One half of a pneumatic clamp's body; a mirrored half meets it on the centre plane. Positions are from the drive shaft, tailward then rearward. It holds a shaft bush, 28 mm outside and 10 long, from 11.5 mm off the plane, and a steel track plate, 112 × 4.8 mm, faced at 49 rearward. A 26 mm roller, reaching 21.8 mm off the plane with its cap, runs there from −30.4 to 49.6; when locked, it and a pad beside it press with up to 16.7 kN, and the bush takes the same 16.7 kN from the link; next to a side arm it bears about 1.6 times the arm's force as well. An 8 mm plunger enters the top at 36 rearward; a 20 × 7 mm stop bar lies at (−30, −16.5). A sensor insert, 13.2 mm wide and 34 at its box, enters from the rear. The cylinder joins at 150, centred by a 27.9 mm spigot, 15 long, at 36 rearward, on M6 rods 18.5 off the plane at 2.5 and 69.5. M8 fixture patterns centre at 60: 30 × 32 mm on faces at −12 and 70, 55 × 50 on the side, 25 off the plane. Each has two 8 mm dowels, 30 apart: across the plane at 60 on the faces, along the side at 13 rearward. Spatter outside; 1,500 a year.

The track plate's 16.7 kN must reach the shaft bush through this half alone, so I mill it from 7075-T6 plate, in five set-ups. Every room for moving parts opens toward the seam: the one between the shaft bushes is 11.5 mm deep, and the roller's track 22 mm, which leaves 3 mm of side wall.

The track plate drops into a slot 4.9 mm wide. Nearly 11 mm of metal stands behind it where the roller locks. The shaft bore steps from bush seat to seal seat to a 25.4 mm exit.

The rear face lies at 66 mm and rises to 70 under the fixture pattern. The M8 hole over the plate's slot is drilled 13.5 mm deep and ends 2.7 mm short of it; from 66 mm it would break in. All fixture holes are blind, so no dirt gets in. Six M5 threads and two tight dowel holes take the other half. A 5 mm pin is pressed into the side.

The model, in CadQuery:

```python
"""Left half. From the drive shaft, X is u, tailward, and Y is v, rearward; Z is w, across, with the seam at 0."""

from math import cos, radians, sin, sqrt, tan
import cadquery as cq

OFFSET = 36  # rod axis from the shaft
CRANK = 30  # crank radius
OVER_CENTRE = 0.4  # roller pin past dead centre when locked, held to 0.1 either way
OPENING = 120  # degrees
PIN_U = -CRANK - OVER_CENTRE
STROKE = round(sqrt(OFFSET ** 2 - (OFFSET - CRANK * sin(radians(OPENING))) ** 2)
               - CRANK * cos(radians(OPENING)) - PIN_U, 2)
FORK_W = 20.8
LEAD = 0.5
HALF = 25
TOP, FRONT, REAR = -62, -31, 66
FRONT_R, REAR_R = 24, 27
SLOPE, SLOPE_END, SLOPE_R = 8, -20, 40  # the rear face leans in toward the top
EDGE, SEAM_EDGE = 0.8, 0.3
BASE = 150  # face that carries the cylinder
SHOULDER, MOUNT, MOUNT_L = 33, -12, 55  # recessed front mounting face
HEEL_H, HEEL_L, HEEL_RUN = 6, 8, 20  # step behind it
PAD_V, PAD_L, PAD_RUN = 70, 48, 7  # raised rear mounting face, which gives its holes a floor
LUG_L = 12  # rear lug for the tie rods
BLEND_R, CORNER_R = 5.5, 3  # inside and outside corners
SLOT_W, SLOT_FROM, SLOT_TO, SLOT_EDGE = 11.5, 27.5, 51, 0.5  # pocket round the release plunger
SLOT_DEPTH, SLOT_R, SLOT_RAMP_R = 8, 2.5, 9
FLAT_V = -13
ROLLER_D = 26
ROLLER_W = 10
ROLLER_PLAY = 0.2
ROLLER_PIN_L = FORK_W + 2 * (ROLLER_W + 2 * ROLLER_PLAY)
KEEPER_T = 1
NOSE = 15
WALL = PIN_U - NOSE  # the rod end's nose stops here
ROOM_DEPTH, ROOM_FRONT, ROOM_R = 11.5, -16, 22
ROOM_FLANK = [(10, ROOM_FRONT), (ROOM_R, 0), (28, 14.5)]  # clears crank and link when open
ROOM_FLANK_END = 56
TRACK_W, TRACK_FROM, TRACK_TO = ROLLER_D + 0.2, PIN_U - 1, PIN_U + STROKE + 2.5  # runs out further than the piston can go
TRACK_DEPTH = ROLLER_PIN_L / 2 + KEEPER_T + ROLLER_PLAY
TRACK_FRONT = OFFSET - TRACK_W / 2
PLATE_T = 4.8
PLATE_PLAY = 0.1
PLATE_V = OFFSET + ROLLER_D / 2
PLATE_FROM = -42
PLATE_TO = 70
PLATE_LIP = 5
ROOM_REAR = PLATE_V + PLATE_T
LEAD_IN_REACH = 1  # from a lead-in's edge to the point of its vee
LEAD_INS = [(TRACK_FROM, 0, TRACK_FRONT + LEAD_IN_REACH), (PLATE_FROM + LEAD, PLATE_TO, PLATE_V - PLATE_PLAY + LEAD_IN_REACH)]  # from u, to u, at v
STOP_L, STOP_T, STOP_W, STOP_PLAY, STOP_END_PLAY = 20, 7, 36, 0.05, 0.2
STOP_SET = 0.4
STOP_SCREW_U = -32
STOP_SCREW_W = 8.5
STOP_AT = (-CRANK, FLAT_V - STOP_T / 2)
STOP_FLOOR = FLAT_V - STOP_T - STOP_SET
BEARING_D = 28
BEARING_W = 10
SHAFT_SEAL_SEAT = 27.5
SHAFT_SEAL_W = 2
SHAFT_EXIT = 25.4
SIDE_PIN_V = 37
SIDE_PIN_U, SIDE_PIN_HOLE, SIDE_PIN_GRIP = -50, 4.98, 11  # one is pressed into each half
PLUNGER_BORE = 8
M3 = (3, 0.5)
M5 = (5, 0.8)
M6 = (6, 1)
M8 = (8, 1.25)
SEAM_SCREWS = [(-53.5, 14), (-19, 59.8), (25, -21), (100, -4), (141, 14), (141, 58)]
SEAM_THREAD = 12
DOWELS = [(-53.5, -1), (116, 10)]
DOWEL_DEPTH = 10.5
DOWEL_HOLE = 5.98
MOUNT_U, MOUNT_W, MOUNT_PITCH, MOUNT_THREAD, PILOT_D, PILOT_DEPTH = 60, 15, 32, 12, 8, 10
PAD_THREAD, MOUNT_RUN_OUT = 11, 2  # depth in the rear face; pitches
MOUNT_ROWS = [MOUNT_U - MOUNT_PITCH / 2, MOUNT_U + MOUNT_PITCH / 2]
SIDE_SCREWS = [(MOUNT_U + du, v) for du in (-27.5, 27.5) for v in (10, 60)]
SIDE_PILOTS = [(MOUNT_U + du, 13) for du in (-MOUNT_W, MOUNT_W)]
COVER_H = 80
TIE_W = 18.5
TIE_V = 33.5
REGISTER_D = 28
GLAND_PILOT_L = 15
ROD_WAY_D = 22
LID_RECESS = 2
LID_PLAY = 0.2
LID_R = 4
LID_V = REAR - LID_RECESS
LID_SET = 0.8  # the cassette slides this far either way under its screws, which sets the "closed" signal
END_PLAY = LID_SET + LID_PLAY
RAIL_FROM = -11
RAIL_W = 13.2
BOX_FROM = 97
BOX_TO = 131
BOX_W = 34
LID_RIM = 2
LID_END = 4.5
END_WALL = BOX_TO + END_PLAY  # of the toggle room
GASKET_SEAT = 1
EAR_U, EAR_W, EAR_D = 20, 12, 10  # ears that hold the rail down beside the closed sensor
LID_SCREWS = [(u, side * w) for u, w in ((EAR_U, EAR_W), (101, 21.5), (127, 21.5)) for side in (-1, 1)]
LID_THREAD = 7
PLUG_U = 118


def bore(body, face, d, depth, lead=0, points=((0, 0),)):
    """A hole down from each point of a face, with a lead-in."""
    places = body.copyWorkplane(face).pushPoints(points)
    if lead:
        return places.cskHole(d, d + 2 * lead, 90, depth)
    return places.hole(d, depth)


def tapped(body, face, thread, depth, run_out=3, points=((0, 0),)):
    """A blind thread, drilled some pitches deeper."""
    d, pitch = thread
    body = bore(body, face, d, depth, points=points)
    return bore(body, face, d - pitch, depth + run_out * pitch, points=points)


def span(x0, x1, y0, y1, depth):
    """A block down from the seam, between its limits."""
    return cq.Workplane().moveTo((x0 + x1) / 2, (y0 + y1) / 2).rect(x1 - x0, y1 - y0).extrude(-depth)


def slot(x0, x1, y, width, depth):
    """A slot down from the seam, between the centres of its ends."""
    return cq.Workplane().moveTo((x0 + x1) / 2, y).slot2D(x1 - x0 + width, width).extrude(-depth)


def round_at(sketch, points, radius):
    """Rounds the corners of a sketch that lie nearest to the points."""
    for p in points:
        sketch.reset().vertices(cq.selectors.NearestToPointSelector((*p, 0))).fillet(radius)
    sketch.reset()


def housing_outline():
    heel, lug = SHOULDER + MOUNT_L, BASE - LUG_L
    low, high = OFFSET - COVER_H / 2, OFFSET + COVER_H / 2
    crown = (TOP, REAR - (SLOPE_END - TOP) * tan(radians(SLOPE)))
    waist = (heel + HEEL_L + HEEL_RUN, low)
    pad = [(MOUNT_U + way * PAD_L / 2, PAD_V) for way in (1, -1)]
    foot = [(MOUNT_U + way * (PAD_L / 2 + PAD_RUN), REAR) for way in (1, -1)]
    sketch = cq.Sketch().polygon([
        (TOP, FRONT), (SHOULDER, FRONT), (SHOULDER, MOUNT), (heel, MOUNT), (heel, MOUNT - HEEL_H),
        (heel + HEEL_L, MOUNT - HEEL_H), waist, (BASE, low), (BASE, high), (lug, high), (lug, REAR),
        foot[0], *pad, foot[1], (SLOPE_END, REAR), crown, (TOP, FRONT)])
    round_at(sketch, [(TOP, FRONT)], FRONT_R)
    round_at(sketch, [crown], REAR_R)
    round_at(sketch, [(SLOPE_END, REAR)], SLOPE_R)
    round_at(sketch, [waist, (lug, REAR), (heel + HEEL_L, MOUNT - HEEL_H), *foot], BLEND_R)
    round_at(sketch, [(SHOULDER, FRONT), (lug, high), *pad], CORNER_R)
    return sketch


def toggle_room():
    corners = [(END_WALL, TRACK_FRONT), (END_WALL, ROOM_REAR), (WALL, ROOM_REAR), (WALL, ROOM_FRONT)]
    sketch = cq.Sketch().polygon([*ROOM_FLANK, (ROOM_FLANK_END, TRACK_FRONT), *corners, ROOM_FLANK[0]])
    round_at(sketch, corners + [ROOM_FLANK[-1]], BLEND_R)
    room = cq.Workplane().placeSketch(sketch).extrude(-ROOM_DEPTH)
    return room.union(cq.Workplane().circle(ROOM_R).extrude(-ROOM_DEPTH))


def roller_track():
    return slot(TRACK_FROM, TRACK_TO, OFFSET, TRACK_W, TRACK_DEPTH)


def plate_seat():
    """A slot whose two ends hold the wear plate; between them it is open to the track."""
    width = PLATE_T + PLATE_PLAY
    middle = ROOM_REAR - width / 2
    seat = slot(PLATE_FROM, PLATE_TO, middle, width, TRACK_DEPTH)
    return seat.union(span(TRACK_FROM - PLATE_LIP, TRACK_TO + PLATE_LIP, OFFSET, middle, TRACK_DEPTH))


def lead_in(start, end, v):
    """A vee, which leads the roller into its track or the wear plate into its seat."""
    width = 2 * (LEAD_IN_REACH + LEAD)
    return (
        cq.Workplane("XY", origin=(0, 0, -ROOM_DEPTH))
        .moveTo((start + end) / 2, v)
        .slot2D(end - start + width, width)
        .extrude(-2 * LEAD, taper=45)
    )


def stop_seat():
    return (
        cq.Workplane()
        .moveTo(*STOP_AT)
        .rect(STOP_L + 2 * STOP_PLAY, STOP_T + 2 * STOP_SET)
        .extrude(-STOP_W / 2 - STOP_END_PLAY)
        .edges("|Z")
        .fillet(STOP_T / 2)
    )


def release_pocket():
    floor, air = TOP + SLOT_DEPTH, TOP - SLOT_DEPTH
    start = (air, SLOT_FROM - SLOT_EDGE - SLOT_DEPTH)
    sketch = cq.Sketch().polygon([start, (TOP + SLOT_EDGE, SLOT_FROM), (floor, SLOT_FROM), (floor, SLOT_TO), (air, SLOT_TO), start])
    round_at(sketch, [(floor, SLOT_FROM)], SLOT_R)
    round_at(sketch, [(floor, SLOT_TO)], SLOT_RAMP_R)
    return cq.Workplane().placeSketch(sketch).extrude(-SLOT_W / 2)


def cassette_room():
    room = span(BOX_FROM - END_PLAY, END_WALL, TRACK_FRONT, REAR + 2 * BLEND_R, BOX_W / 2 + LID_PLAY)
    return room.edges("|Z").edges("<Y").fillet(BLEND_R)


def cassette_slot():
    return span(RAIL_FROM - END_PLAY, BOX_FROM + 2 * BLEND_R, ROOM_REAR - 1.5 * BLEND_R, PAD_V + 1.5 * BLEND_R,
                RAIL_W / 2 + LID_PLAY)


def tee(rim, end, box_w, radius, depth):
    """The cassette seen from the rear: a narrow rail and a wide box, grown by rim at the rail's sides and by end along u."""
    rail = (
        cq.Workplane("XZ", origin=(0, LID_V, 0))
        .moveTo((RAIL_FROM - end + PLUG_U) / 2, 0)
        .rect(PLUG_U - RAIL_FROM + end, RAIL_W + 2 * rim)
        .extrude(depth)
        .edges("|Y")
        .edges("<X")
        .fillet(radius)
    )
    box = (
        cq.Workplane("XZ", origin=(0, LID_V, 0))
        .moveTo((BOX_FROM + BOX_TO) / 2, 0)
        .rect(BOX_TO - BOX_FROM + 2 * end, box_w)
        .extrude(depth)
        .edges("|Y")
        .fillet(radius)
    )
    return rail.union(box)


def gasket_seat():
    rim = LID_RIM + LID_PLAY
    return tee(rim, LID_END + END_PLAY, BOX_W + 2 * rim, LID_R, GASKET_SEAT)


def lid_recess():
    """Seat of the cassette's lid in the rear face; the flange's part runs out at both sides."""
    ears = (
        cq.Workplane("XZ", origin=(0, LID_V, 0))
        .moveTo(EAR_U, 0)
        .rect(EAR_D + 2 * END_PLAY, 2 * (EAR_W + LID_PLAY) + EAR_D)
        .extrude(-COVER_H)
        .edges("|Y")
        .fillet(EAR_D / 2)
    )
    return tee(LID_RIM + LID_PLAY, LID_END + END_PLAY, 4 * HALF, LID_R, -COVER_H).union(ears)


def housing_half():
    """What both halves share. The seam is at Z = 0 and the metal below it."""
    half = cq.Workplane().placeSketch(housing_outline()).extrude(-HALF)
    half = half.faces("<Z").edges().chamfer(EDGE)
    half = half.faces(">Z").edges().chamfer(SEAM_EDGE)

    # Rooms for the toggle, the roller, its wear plate and the closing stop
    half = half.cut(toggle_room()).cut(roller_track()).cut(plate_seat())
    for start, end, v in LEAD_INS:
        half = half.cut(lead_in(start, end, v))
    half = half.cut(stop_seat())
    stop_screw = cq.Workplane("XZ", origin=(STOP_SCREW_U, FRONT, -STOP_SCREW_W))
    half = bore(half, stop_screw, M6[0], STOP_FLOOR - FRONT)

    # Shaft: bearing seat, seal seat and exit
    shaft = cq.Workplane("XY", origin=(0, 0, -ROOM_DEPTH))
    half = bore(half, shaft, BEARING_D, BEARING_W, LEAD)
    half = bore(half, shaft, SHAFT_SEAL_SEAT, BEARING_W + SHAFT_SEAL_W)
    half = bore(half, shaft, SHAFT_EXIT, HALF)

    # Release plunger: pocket, half bore and side pin
    half = half.cut(release_pocket())
    half = bore(half, cq.Workplane("ZY", origin=(TOP, OFFSET, 0)), PLUNGER_BORE, WALL - TOP)
    side_pin = cq.Workplane("YX", origin=(SIDE_PIN_U, SIDE_PIN_V, -HALF))
    half = bore(half, side_pin, SIDE_PIN_HOLE, SIDE_PIN_GRIP, SEAM_EDGE)

    # Base: register for the rod bush, and threads for the tie rods
    base = cq.Workplane("YZ", origin=(BASE, OFFSET, 0))
    half = bore(half, base, REGISTER_D, GLAND_PILOT_L + LID_PLAY)
    half = bore(half, base, ROD_WAY_D, BASE - END_WALL + BLEND_R)
    half = tapped(half, base, M6, LUG_L, points=[(-TIE_V, -TIE_W)])
    half = bore(half, base, M6[0], LUG_L + BLEND_R, points=[(TIE_V, -TIE_W)])

    # Cassette: slot, room, recess, the gasket's seat and threads
    half = half.cut(cassette_slot()).cut(cassette_room()).cut(lid_recess()).cut(gasket_seat())
    lid = cq.Workplane("ZX", origin=(0, LID_V, 0))
    half = tapped(half, lid, M3, LID_THREAD, points=[(w, u) for u, w in LID_SCREWS if w < 0])

    # Mounting holes, all blind
    for v, out, depth in ((MOUNT, (0, -1, 0), MOUNT_THREAD), (PAD_V, (0, 1, 0), PAD_THREAD)):
        face = cq.Workplane(cq.Plane((0, v, -MOUNT_W), (1, 0, 0), out))
        half = tapped(half, face, M8, depth, MOUNT_RUN_OUT, [(u, 0) for u in MOUNT_ROWS])
        half = bore(half, face, PILOT_D, PILOT_DEPTH, LEAD, [(MOUNT_U, 0)])
    side = cq.Workplane("YX", origin=(0, 0, -HALF))
    half = tapped(half, side, M8, MOUNT_THREAD, MOUNT_RUN_OUT, [(v, u) for u, v in SIDE_SCREWS])
    half = bore(half, side, PILOT_D, PILOT_DEPTH, LEAD, [(v, u) for u, v in SIDE_PILOTS])
    return half


seam = cq.Workplane("XY")
half = housing_half()
half = tapped(half, seam, M5, SEAM_THREAD, points=SEAM_SCREWS)
half = bore(half, seam, DOWEL_HOLE, DOWEL_DEPTH, LEAD, DOWELS)

result = half
```
